On a switchgear way the switch may be turned only while the fault interrupter below it is open. This piece enforces that between the two handles. Seen from the tank's back, with the switch's shaft as datum, x right and y up:

- It turns on a 10 shoulder screw at (-15, -56.6), with 10.5 of room under the head, in the plane of both handles.
- The switch handle's hub has radius 40. In each rest position a notch, 11 wide and 5 deep, stands at 205°.
- The interrupter's shaft is at (0, -325). Its handle is 35 wide, with a round end 148 from the shaft. It points to 150° when closed and 90° when open.
- It must lock by itself, without a spring.
- A worker may force the switch handle with 68 N m.
- Outdoors, behind doors. 240 a year.

Gravity never breaks, so the lever locks by its own weight. It is laser-cut from 10 mm S235: a short arm with a nose toward the hub, and a long tail hanging toward the lower handle. The tail hangs about 21 to the right of the pivot, and its weight keeps the nose in the notch.

As the interrupter's handle comes upright, its round end pushes the tail aside by 9°. The nose, 45 from the pivot, moves 7 mm and clears the 5 deep notch.

A forced handle presses on the nose with 68 / 0.0375 = 1.8 kN. Taken at half the notch's depth, that force points straight at the pivot. With the play taken up, though, the notch's mouth does the pressing, 2.3 to one side, and a handle forced from open toward closed then tends to lift the nose out. Friction holds it: that takes a coefficient of 2.3 / 49.5 = 0.05, and plated or painted steel has 0.1 or more. The nose is 9 wide, with 1 of play each side. Bending at its root is 1800 x 9.6 / 135 = 128 MPa, a little over half of yield.

The pivot hole is 10.2, and 10 mm of plate leaves end play under the screw's head.

The part in OpenSCAD (millimetres):

```openscad
// Interlock lever. Its weight holds its nose in a notch of the switch's handle,
// until the interrupter's handle, on reaching open, pushes its tail aside.

$fn = 96;

// shaft heights above the tank's underside
SWITCH_Y = 500;
BREAKER_Y = 175;

LEVER_T = 10;
HANDLE_W = 35;
HANDLE_L = 148;

LOCK_DISC_R = 40;      // the handle's hub
LOCK_NOTCH = [11, 5];  // width and depth of its notches
LOCK_ANGLE = 205;      // where the interlock's nose stands
LOCK_ARM = 45;
LOCK_W = 20;
LOCK_SWING = 9;
LOCK_PIVOT = turn([LOCK_DISC_R - LOCK_NOTCH[1] / 2, LOCK_ARM], LOCK_ANGLE);

eps = 0.01;

function polar(r, angle) = [r * cos(angle), r * sin(angle)];

function turn(p, angle) = [
    p[0] * cos(angle) - p[1] * sin(angle),
    p[0] * sin(angle) + p[1] * cos(angle)
];

// A slot between two centres.
module slot(a, b, width) {
    hull()
        for (p = [a, b])
            translate(p) circle(d = width);
}

x = LOCK_PIVOT[0];
y = LOCK_PIVOT[1];
nose = LOCK_DISC_R + 16;
tip = BREAKER_Y - SWITCH_Y + HANDLE_L - HANDLE_W / 2;
tail = x + (HANDLE_W + LOCK_W) / 2 + turn([-x, tip - y], -LOCK_SWING)[0];

module lever() {
    translate([0, 0, -LEVER_T])
        difference() {
            linear_extrude(LEVER_T)
                union() {
                    slot(polar(nose, LOCK_ANGLE), LOCK_PIVOT, LOCK_W);
                    slot(LOCK_PIVOT, [tail, y - 20], LOCK_W);
                    slot([tail, y - 20], [tail, tip - 6], LOCK_W);
                    translate(LOCK_PIVOT) circle(d = LOCK_W + 10);
                    rotate(LOCK_ANGLE)
                        translate([LOCK_DISC_R - LOCK_NOTCH[1], -(LOCK_NOTCH[0] - 2) / 2])
                            square([LOCK_W, LOCK_NOTCH[0] - 2]);
                }
            translate([x, y, -eps])
                cylinder(d = 10.2, h = LEVER_T + 2 * eps);
        }
}

lever();
```
